We need the shank of a T-shaped driver for deck screws with a No. 2 cross recess (ISO 8764-1). The cross-piece is a 5.5 mm hexagon bar; the shank is welded square onto one of its flats, at mid-length. That flat is the datum.

When not in use the shank lies in a 6.6 mm wide groove. Two spring lips, 5.2 mm apart, snap over it 7 to 11 mm from the datum. The groove's end wall crosses the shank's axis at 63.7 mm.

Fingers on the cross-piece twist it with 3 N m. When the bar's ends are used as keys, the shank is the lever and bends with the same 3 N m at the weld. Wet hands and weather are normal. Yearly need: 50,000.

The groove and lips suit a 6 mm round, which gives each lip 0.4 mm to hold. It is also strong enough: 3 N m gives 16 x 3,000 / (π x 6³) = 71 MPa in twist and twice that in bending at the weld. The tip's thin wings need hardness, so the steel is 42CrMo4, cut from bright rod and hardened after welding. Left bare it would rust in wet hands and weather, so the hardened driver is plated with nickel and chrome.

The shank reaches 61 mm from the bar's flat and stops short of the end wall. Its butt is a saddle that runs 1.5 mm down over the flat's two neighbours, so it locates itself on the hexagon before welding.

The tip follows the No. 2 size: a cone of 26.5° half angle down to 2.3 mm, then a blunt point. Four flutes leave a 1.55 mm core at the cone's small end. They rise at 5.75° along the cone, then run out into the full shank 11 mm from the point, so there is no abrupt step where the wings begin.

The model, in FreeCAD:

```python
"""Driver shank."""

from math import cos, radians, sin, tan

import FreeCAD as App
import Part
from FreeCAD import Vector

BAR_AF = 5.5
SHANK_D, SHANK_L, SADDLE = 6, 61, 1.5  # the shank's butt is a saddle that sits on the bar
TIP_D, TIP_ANGLE, POINT_ANGLE = 2.3, 26.5, 19  # ISO 8764-1, PH2: the cone's small end, its half angle and the blunt point
FLUTE_CORE, FLUTE_RISE = 1.55, 5.75  # ISO 8764-1, PH2: across the flutes' roots, and their slope
FLUTE_L, FLUTE_R = 11, 1
POINT_L = TIP_D / 2 * tan(radians(POINT_ANGLE))
TIP_L = POINT_L + (SHANK_D - TIP_D) / 2 / tan(radians(TIP_ANGLE))


def across_corners(af):
    return af / cos(radians(30))


def flute_path():
    """Half the wings' thickness, and its height: at the point, at the cone's base and where the flutes run out."""
    rise = tan(radians(FLUTE_RISE))
    roots = [(FLUTE_CORE / 2 - POINT_L * rise, 0), (FLUTE_CORE / 2 + (TIP_L - POINT_L) * rise, TIP_L), (SHANK_D / 2, FLUTE_L)]
    return [((root + FLUTE_R) * sin(radians(45)) - FLUTE_R, SHANK_L - back) for root, back in roots]


def section(half, z):
    """A square with its inner corner rounded."""
    far = half + SHANK_D
    start, end = Vector(half, half + FLUTE_R, z), Vector(half + FLUTE_R, half, z)
    middle = half + FLUTE_R * (1 - sin(radians(45)))
    root = Part.Arc(start, Vector(middle, middle, z), end).toShape()
    sides = Part.makePolygon([end, Vector(far, half, z), Vector(far, far, z), Vector(half, far, z), start])
    return Part.Wire([root] + sides.Edges)


flute = Part.makeLoft([section(half, z) for half, z in flute_path()], True, True)

profile = [(0, -SADDLE), (SHANK_D / 2, -SADDLE), (SHANK_D / 2, SHANK_L - TIP_L), (TIP_D / 2, SHANK_L - POINT_L), (0, SHANK_L), (0, -SADDLE)]
shank = Part.Face(Part.makePolygon([Vector(x, 0, z) for x, z in profile])).revolve(Vector(0, 0, 0), Vector(0, 0, 1), 360)
shank = shank.rotated(Vector(0, 0, 0), Vector(0, 0, 1), 30)  # the seam falls in a flute and leaves the wings whole
for i in range(4):
    shank = shank.cut(flute.rotated(Vector(0, 0, 0), Vector(0, 0, 1), 90 * i))

bar_r = across_corners(BAR_AF) / 2
corners = [
    Vector(bar_r * cos(radians(60 * i)), -SHANK_D, bar_r * sin(radians(60 * i)) - BAR_AF / 2)
    for i in range(6)
]
bar = Part.Face(Part.makePolygon(corners + corners[:1])).extrude(Vector(0, 2 * SHANK_D, 0))

result = shank.cut(bar)
Part.show(result)
```
